Behind the contact carrier of a 63 A plug, this piece closes the terminal chambers and stops the pins. The datum is the carrier's rear face.

- Five chambers, 72° apart, 12.2 mm wide, start at radius 6.6 mm. The terminal frames in them end 4 mm ahead. Between the chambers the carrier is open out to the neck.
- Pin tails, 3 x 7.8 mm, flats facing the axis, at radius 18.25 mm, end 0.1 mm ahead.
- Cores with a 6.9 mm gauge enter from behind at radius 13.15 mm; their insulation needs a 10 mm way.
- The central pilot, 9 mm thick, ends 15.9 mm behind, where its core enters a 3 mm bore. Its M3 screw, 12.5 mm behind, points away from the earth pole and reaches 6.5 mm from the axis. The pilot must not turn, and a key must reach the screw.
- The surrounding neck has a 61.6 mm bore and two windows, 9 mm wide, at ±108° from earth, from 22.6 to 26.6 mm ahead.
- Six hood ribs, inward to radius 28.2 mm, stand 2.8 mm behind and take the contacts' 275 N push.
- 400 V, V-0. Make 40,000 yearly.

The cover has to insulate, stay stiff when warm and snap in without screws. Glass-filled V-0 PBT, injection moulded, does all three.

A plate 2.5 mm thick stops the tails. It lies 0.3 mm ahead of the hood's ribs, while the hooks have 0.4 mm of play, so the ribs take the push. Spigots 3.7 mm high plug the chambers and hold each tail in a slot with about 0.4 mm of play.

Each core passes a cup 8 mm long with a 10 mm bore, which takes the insulation and any stray strand. A funnel then narrows to 7.4 mm, just over the gauge.

A central tower encloses the pilot. The screw lies in a channel 3.6 mm wide, which stops the pin from turning and keeps the screw captive; a narrower slot admits the key.

The two legs are 23 mm long to their hooks and taper from 2.5 to 1.9 mm. They bend about 0.7 mm on entry: roughly 0.5% strain, which suits the stiff material.

The model, in FreeCAD:

```python
"""Carrier cover. Plugs the chambers, holds the pins' tails and hooks into the front part"""

import math

import FreeCAD as App
import Part
from FreeCAD import Vector

DRAFT = 0.6
POLES, PIN_CIRCLE_R = 5, 18.25
NECK_R = 34
CARRIER_L = 49
CHAMBER_R = 6.6
CHAMBER_W = 12.2
CHAMBER_CORNER = 4.4
PILOT_BAR = 9
TAIL_D = 7.8
TAIL_T = 3
PILOT_BORE = 3
PILOT_SCREW_Z = -61.5
FRAME_OPEN = 7.2
PILOT_SCREW_D = 3
PILOT_SCREW_L = 5
COVER_R, COVER_T, SPIGOT_H, TOWER_L, LEG_ANGLE, LEG_W, LEG_L = 29.9, 2.5, 3.7, 18, 108, 8.4, 23
WIRE_R, WIRE_WAY, CUP_BORE, CUP_WALL, CUP_L = PIN_CIRCLE_R - (TAIL_T + FRAME_OPEN) / 2, 7.4, 10, 1.4, 8
LEG_BACK = [(COVER_R, 0), (30.7, LEG_L), (31.5, LEG_L)]
TOWER_BORE = [(PILOT_BAR / 2 + 0.3, 0), (PILOT_BAR / 2 + 0.15, 2 - TOWER_L)]
Z = Vector(0, 0, 1)


def turned(*section):
    """A solid of revolution about z, with its seam on the -x side."""
    points = [Vector(-r, 0, z) for r, z in section]
    face = Part.Face(Part.makePolygon(points + points[:1]))
    return Part.makeSolid(face.revolve(Vector(), Z, 360))


def polar(shape, count):
    """Copies of the shape, evenly spaced about z."""
    return [shape.rotated(Vector(), Z, i * 360 / count) for i in range(count)]


def outline(length, width, corner, x, z):
    """A rectangle centred on (x, 0, z), with rounded corners unless corner is 0."""
    a, b = length / 2 - corner, width / 2 - corner
    corners = [(x + a, b), (x - a, b), (x - a, -b), (x + a, -b)]
    if corner == 0:
        return Part.makePolygon([Vector(px, py, z) for px, py in corners + corners[:1]])
    arcs = [Part.makeCircle(corner, Vector(px, py, z), Z, 90 * i, 90 * i + 90) for i, (px, py) in enumerate(corners)]
    edges = []
    for arc, following in zip(arcs, arcs[1:] + arcs[:1]):
        start = arc.valueAt(arc.LastParameter)
        end = following.valueAt(following.FirstParameter)
        edges += [arc, Part.makeLine(start, end)]
    return Part.Wire(edges)


def drafted(length, width, corner, x, z, height, taper):
    """A block that stands on the level z and narrows towards its other end."""
    inset = abs(height) * math.tan(math.radians(taper))
    base = outline(length, width, corner, x, z)
    end = outline(length - 2 * inset, width - 2 * inset, corner - inset if corner else 0, x, z + height)
    return Part.makeLoft([base, end], True, True)


def rib(r0, r1, width, z, height, start=0):
    """A drafted radial rib that stands on the level z."""
    return drafted(r1 - r0, width, 0, (r0 + r1) / 2, z, height, DRAFT).rotated(Vector(), Z, start)


def pilot_channel():
    """The pilot's screw lies in it: it keys the pin, and keeps the screw captive"""
    return rib(0, PILOT_BORE / 2 + PILOT_SCREW_L + 0.4, PILOT_SCREW_D + 0.6, 0, CARRIER_L + PILOT_SCREW_Z - 2, 180)


cover = turned(*TOWER_BORE, (2, TOWER_BORE[1][1]), (2.5, -TOWER_L), (6.5, -TOWER_L), (6.7, -COVER_T), (COVER_R - 0.1, -COVER_T), (COVER_R, 0))
spigot = drafted(16, CHAMBER_W - 0.5, CHAMBER_CORNER - 0.25, CHAMBER_R + 0.25 + 16 / 2, 0, SPIGOT_H, 1)
cover = cover.multiFuse(polar(spigot, POLES)).removeSplitter()
tail = drafted(TAIL_T + 0.4, TAIL_D + 0.4, 0, PIN_CIRCLE_R, SPIGOT_H, -SPIGOT_H, 1)
cover = cover.cut(polar(tail, POLES))

# wire ways, each behind a funnel in a cup that takes the core's insulation and any stray strand
way = drafted(WIRE_WAY + 1.1, WIRE_WAY + 0.3, 2.8, WIRE_R + 0.4, SPIGOT_H, -SPIGOT_H, 1)
cover = cover.cut(polar(way, POLES))
r, mouth = CUP_BORE / 2, -COVER_T - CUP_L
cup = turned((0, -COVER_T), (r + CUP_WALL + 0.2, -COVER_T), (r + CUP_WALL, mouth), (0, mouth))
cup.translate(Vector(WIRE_R, 0, 0))
# the sleeve's seam lies inside a cup
sleeve = turned((6, -COVER_T), (8.6, -COVER_T), (8.4, mouth), (6, mouth)).rotated(Vector(), Z, 180)
cover = cover.multiFuse(polar(cup, POLES) + [sleeve]).removeSplitter()
funnel = turned((0, 0), (WIRE_WAY / 2, 0), (WIRE_WAY / 2, -0.5), (r - 0.1, -COVER_T), (r, mouth), (0, mouth))
funnel.translate(Vector(WIRE_R, 0, 0))
cover = cover.cut(polar(funnel, POLES))

# shroud over the pilot's screw, with a slot for its key
shroud = rib(5, 8.3, PILOT_SCREW_D + 3.2, -COVER_T, COVER_T - TOWER_L, 180)
shroud = shroud.common(Part.makeCylinder(COVER_R, TOWER_L + mouth, Vector(0, 0, -TOWER_L)))
cover = cover.fuse(shroud).removeSplitter()
cover = cover.cut(pilot_channel())
cover = cover.cut(rib(5.5, 10, 2.2, -TOWER_L, TOWER_L + CARRIER_L + PILOT_SCREW_Z + 1.3, 180))

# two hooked legs
hoop = turned(*LEG_BACK, (31.5, LEG_L + 0.5), (30.2, LEG_L + 3.5), (29, LEG_L + 3.5), (COVER_R - 2.5, 0))
for side in (1, -1):
    cover = cover.fuse(hoop.common(rib(25, NECK_R, LEG_W, 0, LEG_L + 5, side * LEG_ANGLE)))

result = cover.removeSplitter()
Part.show(result)
```
